On top of a robot's panel gripper, four 7 mm cables and four 6 mm air lines have to be led to both ends, and this part holds them. It lies across four beams, each with an M8 thread on its line, at 190 and 570 mm to either side of the middle. The lines arrive out of a 60 mm conduit that comes from the gripper's middle, about 120 mm above the beams and 200 mm from the middle, and half of them leave at each end, 610 mm out. The gripper swings fast and counts against the robot's payload, so 2 kg is the limit. We need 300 a year.

Weight decides the material: this shape in 1.5 mm 5052 aluminium weighs about 1.4 kg, in steel it would weigh 4. It is laser-cut and folded in one piece, 1,220 mm long, so it reaches both ends where the lines leave.

The two walls differ on purpose. The one toward the conduit is only 44 mm high, so the lines drop in over it. The far wall stands about 178 mm high and catches them as they come out of the conduit, then turns them down into the channel. Its top edge leans inward at 45 degrees, which keeps the lines from jumping out over that wall when the gripper swings, and stiffens the long edge. Over the low wall the duct is open, and a swing would throw loose lines out there. So the far wall has three pairs of 6 mm holes for cable ties, 12 and 35 mm above the floor: one pair at the middle and one 500 mm to either side. The ties hold the lines against the far wall, below the low wall's edge. Between two ties a line would need about 15 mm of slack to get out over the low wall, so the lines are drawn straight before the ties are closed.

The floor is 60 mm wide between the bends. Four 9 mm holes take the M8 screws into the beams. Both free edges have rounded corners. The lines leave lower down, though, past the ends of the floor and walls, and a bare 1.5 mm sheet edge can chafe them through as the gripper swings. Both ends and the low wall's top edge are therefore deburred and get push-on edge trim for 1.5 mm sheet before the lines go in, cut to meet at the bends. Trim 10 mm deep clears the end beams, which stop 15 mm short of the duct's ends. It takes about 1.8 m; at some 70 g a metre that adds 0.13 kg, and the duct stays under 1.6 kg against the limit of 2.

The part in build123d (millimetres):

```python
"""Cable duct."""

from typing import NamedTuple
from build123d import *

CLEAR = {3: 3.4, 4: 4.5, 5: 5.5, 6: 6.6, 8: 9, 10: 11, 12: 13.5, 16: 17.5, 20: 22, 24: 26}
CROSS_BEAMS_Y = (-570, -190, 190, 570)
DUCT = (70, 170, 1220)
DUCT_T = 1.5
# For cable ties, 12 and 35 above the floor; the far wall's flat begins 1.5 thicknesses above it
TIE_HOLES = [(DUCT[2] / 2 + y, z - 1.5 * DUCT_T, 6) for y in (-500, 0, 500) for z in (12, 35)]
UP = (0, 0, 1)


def corners(w, h):
    return [(-w / 2, -h / 2), (w / 2, -h / 2), (w / 2, h / 2), (-w / 2, h / 2)]


def outline(points, radius=0):
    """A polygon with rounded corners."""
    area = sum(a[0] * b[1] - b[0] * a[1] for a, b in zip(points, [*points[1:], points[0]]))
    with BuildSketch() as sketch:
        Polygon(*(points if area > 0 else points[::-1]), align=None)
        if radius:
            fillet(sketch.vertices(), radius)
    return sketch.sketch.face()


class Panel(NamedTuple):
    """A flat of a sheet piece. Points run anticlockwise as (x, y) or (x, y, radius); holes are (x, y, d); folds are (edge, angle, panel).
    A folded panel's first edge lies on the bend."""
    points: list
    holes: tuple = ()
    folds: tuple = ()
    windows: tuple = ()

    def face(self):
        with BuildSketch() as sketch:
            Polygon(*(p[:2] for p in self.points), align=None)
            for x, y, radius in (p for p in self.points if len(p) == 3):
                fillet(sketch.vertices().sort_by_distance((x, y, 0))[0], radius)
            for x, y, d in self.holes:
                with Locations((x, y)):
                    Circle(d / 2, mode=Mode.SUBTRACT)
            for window in self.windows:
                add(outline(window, 4), mode=Mode.SUBTRACT)
        return sketch.sketch.face()

    def hinge(self, edge):
        """Where the next panel would lie before bending, and the edge's length."""
        a, b = (Vector(self.points[k % len(self.points)][:2]) for k in (edge, edge + 1))
        return Plane(b, x_dir=a - b, z_dir=UP).location, (a - b).length


class Sheet(NamedTuple):
    """A sheet piece; it is bent to an inside radius of `radius` thicknesses."""
    t: float
    panel: Panel
    plane: Plane = Plane.XY
    radius: float = 1


def lip(width, height, holes=(), folds=(), radius=0):
    tips = [(width, height, radius), (0, height, radius)] if radius else [(width, height), (0, height)]
    return Panel([(0, 0), (width, 0), *tips], holes, folds)


def fold_up(sheet, panel=None, place=None):
    """Adds a sheet's panels and bends to the part being built."""
    panel, place, r = panel or sheet.panel, place or sheet.plane.location, sheet.radius * sheet.t
    extrude(place * panel.face(), sheet.t, Plane(place).z_dir)
    for edge, angle, flange in panel.folds:
        hinge, length = panel.hinge(edge)
        centre = sheet.t + r if angle > 0 else -r
        rim = place * hinge * Face(Wire.make_polygon([(0, 0, 0), (length, 0, 0), (length, 0, sheet.t), (0, 0, sheet.t)]))
        pivot = place * hinge * Pos(0, 0, centre)
        revolve(rim, Axis(pivot.position, Plane(pivot).x_dir * angle), abs(angle))
        fold_up(sheet, flange, pivot * Rot(angle, 0, 0) * Pos(0, 0, -centre))


# Both ends and the low wall's top edge are deburred and get push-on edge trim, which is left off
CABLE_DUCT = Sheet(DUCT_T, Panel(corners(DUCT[0] - 10, DUCT[2]), [(0, y, CLEAR[8]) for y in CROSS_BEAMS_Y],
                                 [(1, 90, lip(DUCT[2], 40, radius=6)), (3, 90, lip(DUCT[2], DUCT[1] - 15, TIE_HOLES, folds=[(2, 45, lip(DUCT[2], 24, radius=6))]))]), radius=1.5)

with BuildPart() as duct:
    fold_up(CABLE_DUCT)

result = duct.part
```
